Under the belly of a cargo drone, a mount is needed that spreads payloads over six M4 threads in the flat floor, at (±50, ±50) and (±22, -165) mm from the hull's centre, with the nose toward -y; racks share the four screws of the square, and a camera bracket takes two M4 screws at (±22, -200), ahead of the last threads. Either place may carry the full 9 kg. Two drains at (0, ±34), each under a 10 mm patch, must stay open, as must those at (±68, ±36), (±50, -82) and (±50, -122), and 400 mounts a year are wanted for outdoor use.

All the threads lie in one plane, so a flat plate does the job: 2 mm 6061-T6, cut by laser with no tooling.

The worst case is 9 kg on the camera screws, 35 mm ahead of the nearest support. That gives 88 N x 35 mm = 3,090 N mm on a tongue 64 mm wide, less two 4.5 mm holes: 3,090 / 36.7 = 84 MPa, and 88 MPa just ahead of them, where a round hole begins. That is about a third of yield. Behind the threads, the two 9 mm rails beside the second window would see up to about 213 MPa if the floor did not back them, so the full load there is to be tested.

The rear is a 116 mm square frame round the four shared screws. Its 90 mm window leaves the two middle drains open, and its edge at 58 mm stays clear of the patches at x = ±68. The tongue is narrow enough to pass between the drains at x = ±50. A second window, 46 x 96 mm, and a 24 mm hole take out metal between the screws. Outside corners are R8.

CAD program (CadQuery, mm):

```python
"""Payload plate. A frame on the 100 mm payload square, whose screws a rack shares, with a tongue under the nose for a gimbal."""

import cadquery as cq

PLATE = 2  # flat metal pieces
M4_CLEAR = 4.5
PAYLOAD_SQUARE = 100  # four M4
FRAME_Y = PAYLOAD_SQUARE / 2  # the square's screws, from the hull's centre along x and y


def corners(x, y):
    return [(x, y), (-x, y), (-x, -y), (x, -y)]


FLOOR_POSTS = corners(FRAME_Y, FRAME_Y)
TONGUE_POSTS = [(22, -165), (-22, -165)]
TONGUE_W, TONGUE_END = 64, -208


def rounded(width, height, radius, y=0):
    return (
        cq.Workplane("XY")
        .center(0, y)
        .rect(width, height)
        .extrude(PLATE)
        .edges("|Z")
        .fillet(radius)
    )


side = PAYLOAD_SQUARE + 16
tongue = cq.Workplane("XY").center(0, TONGUE_END / 2).rect(TONGUE_W, -TONGUE_END).extrude(PLATE)

result = (
    cq.Workplane("XY")
    .rect(side, side)
    .extrude(PLATE)
    .union(tongue)
    .edges("|Z")
    .fillet(8)
    .cut(rounded(side - 26, side - 26, 16))  # windows
    .cut(rounded(TONGUE_W - 18, 96, 10, y=-107))
    .faces(">Z")
    .workplane(origin=(0, 0, 0))
    .pushPoints([(0, TONGUE_END + 30)])
    .hole(2 * 12)
    .faces(">Z")
    .workplane(origin=(0, 0, 0))
    .pushPoints([*FLOOR_POSTS, *TONGUE_POSTS, *[(x, TONGUE_END + 8) for x, y in TONGUE_POSTS]])
    .hole(M4_CLEAR)
)
```
